Background: a 90 kg generator is rolled over gravel and grass a few times a year and stands still in a garage the rest of the time. Each of its two wheels has a plastic hub that needs a tread.

Requirements:
- The hub's rim is 196 mm in diameter and 74 mm wide. A ridge about 2.5 mm thick runs round its middle, up to 204 mm in diameter.
- The axle stands 127 mm above the ground.
- Load: up to 550 N a wheel, at walking pace.
- It must still roll after years of storage without care.
- The frame begins 48 mm inboard of the wheel's mid-plane.
- -15 to 40 °C, sun and rain.
- 80,000 a year.

Long storage rules out air, so the tyre is solid foam. Polyurethane foam is poured round the hub in a closed mould. It fills the space round the rim's ridge, which then keeps the tyre from creeping sideways, and no fitting step is needed.

The outside is 254 mm across, from the axle height. Between rim and tread there are 26 mm of foam beside the ridge and 22 mm over it, to soften gravel. The tyre is 74 mm wide at the rim and 76 mm at the edge of the tread, which leaves 10 mm to the frame. The tread is crowned by about 3 mm.

Five rows of 48 knobs, 3 mm high, give grip. Four segments form the tread. At their joints the pull is 45 degrees off the knob's own direction, so I slope the knob walls by 33 degrees. The remaining 12 degrees of undercut are about 0.6 mm deep, and soft foam springs past them.

The model, in CadQuery:

```python
"""Tyre."""

import cadquery as cq

WHEEL_R = 127
WHEEL_HALF = 37
RIM_R = 98
TREAD_EDGE = 121
TREAD_KNOBS = 48

RIM = [(RIM_R, WHEEL_HALF), (RIM_R + 0.4, 1.5), (RIM_R + 4, 1.2), (RIM_R + 4, -1.2), (RIM_R + 0.4, -1.5), (RIM_R, -WHEEL_HALF)]  # its ridge keys the tyre

rows = [(0, 0, 0, 0), (14, 0.4, 3, 0.5), (-14, 0.4, -3, 0.5), (29, 1.7, 7, 0), (-29, 1.7, -7, 0)]  # across, drop, lean, stagger
knob = (
    cq.Workplane("XY", origin=(0, 0, -4))
    .polyline([(-8.5, -4.5), (0, -7), (8.5, -4.5), (8.5, 4.5), (0, 7), (-8.5, 4.5)])
    .close()
    .extrude(4, taper=33)
)
tyre = (
    cq.Workplane("XZ")
    .polyline([(TREAD_EDGE, WHEEL_HALF + 1), *RIM, (TREAD_EDGE, -WHEEL_HALF - 1)])
    .threePointArc((WHEEL_R - 3, 0), (TREAD_EDGE, WHEEL_HALF + 1))
    .close()
    .revolve(360, (0, 0, 0), (0, 1, 0))
)
knobs = [
    knob.val().moved(
        cq.Location((0, 0, 0), (0, 0, 1), (i + step) * 360 / TREAD_KNOBS)
        * cq.Location((WHEEL_R - drop, 0, z), (0, 1, 0), 90 - lean)
    )
    for i in range(TREAD_KNOBS)
    for z, drop, lean, step in rows
]

result = tyre.union(cq.Workplane("XY").newObject(knobs))
```
